A camera slider's carriage is an open shell, 103 x 95 mm with 3 mm corners. It needs a lid from below that also keeps its loose parts in. Heights count from the shell's lower edge, positions from its centre.

Four guide shoes, 14 mm long, sit at X ±39.5 in notches that open downward at the long edges. Carried on end, the slider presses two of them onto the lid with up to 14 N each. Two springs, 5 mm thick, lie across at X ±39.5, Y 40.2; their undersides are 0.7 mm above the edge.

The shell has M2.5 threads, 7.2 mm deep, at X ±45, Y ±31. A 3 mm key must reach a screw at X 0, Y 14, whose 9.5 mm head hangs 2.75 mm below the edge. A 1.5 mm key must reach two more at X ±14.5, Y -40.

Fixed screw heads pass 7.1 mm under the edge. Sand is likely. Yearly need: 4,000.

The lid is a shallow tray in PC-ABS, injection moulded, since it needs toughness and a clean look more than strength. It is 4.2 mm deep, which leaves 2.9 mm over the fixed screw heads. The 1 mm floor lies 3.2 mm down and clears the hanging screw head by 0.45 mm.

The rim follows the shell's outline and is 1.2 mm wide. It closes the shoes' notches and takes their 14 N directly. The sides lean 15 degrees, so the mould opens easily.

Four 7.8 mm posts bring the screws' pull straight to the shell. The heads sit in counterbores, 1.8 mm below the edge, so an M2.5 x 8 screw has 6.2 mm of thread and its head stays sunk.

A 1 mm rib under each spring comes up to the edge and keeps the spring in its channel. Holes of 5.5 and 4 mm pass the keys, so the stud and the belt can be serviced with the lid on.

The part in FreeCAD (millimetres):

```python
"""Undercover. Its rim lies at z = 0"""

import math
import FreeCAD as App
import Part
from FreeCAD import Vector

SIDES = (1, -1)
BALL_Y = 14
CAR_L = 103
CAR_W = 95
CAR_R = 3
SHOE_X = 39.5
SHOE_BACK = 44.2
SHOE_SPRING_L = 8
CLAMP_X = 14.5
CLAMP_SCREW_Y = -40
COVER_SCREWS, COVER_H, COVER_WALL, COVER_SEAT = [(sx * 45, sy * 31) for sx in SIDES for sy in SIDES], 4.2, 1, 1.8


def rounds(places, d, z0, z1, draft=0):
    """Round bosses or holes of diameter d at z0, which narrow toward z1 by the draft."""
    high = abs(z1 - z0)
    far = d / 2 - high * math.tan(math.radians(draft))
    axis = Vector(0, 0, z1 - z0)
    if draft:
        return [Part.makeCone(d / 2, far, high, Vector(x, y, z0), axis) for x, y in places]
    return [Part.makeCylinder(d / 2, high, Vector(x, y, z0), axis) for x, y in places]


def outline(x, y, z, size):
    """Rectangle of size (length, width, corner radius) around (x, y) at height z."""
    length, width, radius = size
    dx, dy = length / 2 - radius, width / 2 - radius
    corners = [(1, 1), (-1, 1), (-1, -1), (1, -1)]
    points = [Vector(x + sx * dx, y + sy * dy, z) for sx, sy in corners]
    if not radius:
        return Part.makePolygon(points + points[:1])
    arcs = [Part.makeCircle(radius, p, Vector(0, 0, 1), 90 * i, 90 * i + 90) for i, p in enumerate(points)]
    edges = []
    for arc, following in zip(arcs, arcs[1:] + arcs[:1]):
        start = arc.valueAt(arc.LastParameter)
        end = following.valueAt(following.FirstParameter)
        edges += [arc, Part.makeLine(start, end)]
    return Part.Wire(edges)


def pads(places, size, z0, z1, taper=0):
    """Pads or pockets of size (length, width, corner radius) at z0, which narrow toward z1 by the taper."""
    far = inset(size, abs(z1 - z0) * math.tan(math.radians(taper)))
    return [Part.makeLoft([outline(x, y, z0, size), outline(x, y, z1, far)], True, True) for x, y in places]


def inset(size, by):
    return (size[0] - 2 * by, size[1] - 2 * by, max(size[2] - by, 0))


def pair(x, y=0):
    return [(x, y), (-x, y)]


CENTRE = [(0, 0)]

size, floor = (CAR_L, CAR_W, CAR_R), COVER_WALL - COVER_H
cover = pads(CENTRE, size, 0, -COVER_H, 15)[0]
cover = cover.cut(pads(CENTRE, inset(size, COVER_WALL + 0.2), 0, floor, 15)[0])

bosses = rounds(COVER_SCREWS, 7.8, floor, 0, 1)
bosses += pads([(math.copysign(CAR_L / 2 - 2.8, x), y) for x, y in COVER_SCREWS], (3.2, 5, 0), floor, 0)
bosses += pads(pair(SHOE_X, SHOE_BACK - SHOE_SPRING_L / 2), (1, SHOE_SPRING_L - 2, 0), floor, 0, 1)  # under the springs
cover = cover.multiFuse(bosses).removeSplitter()

cover = cover.cut(rounds(COVER_SCREWS, 5.3, -COVER_H, -COVER_SEAT, 1))
holes = rounds(COVER_SCREWS, 2.9, -COVER_H, 0)
holes += rounds(pair(CLAMP_X, CLAMP_SCREW_Y), 4, -COVER_H, 0)  # for the keys of the clamps' and the stud's screws
holes += rounds([(0, BALL_Y)], 5.5, -COVER_H, 0)
cover = cover.cut(holes)

result = cover.removeSplitter()
Part.show(result)
```
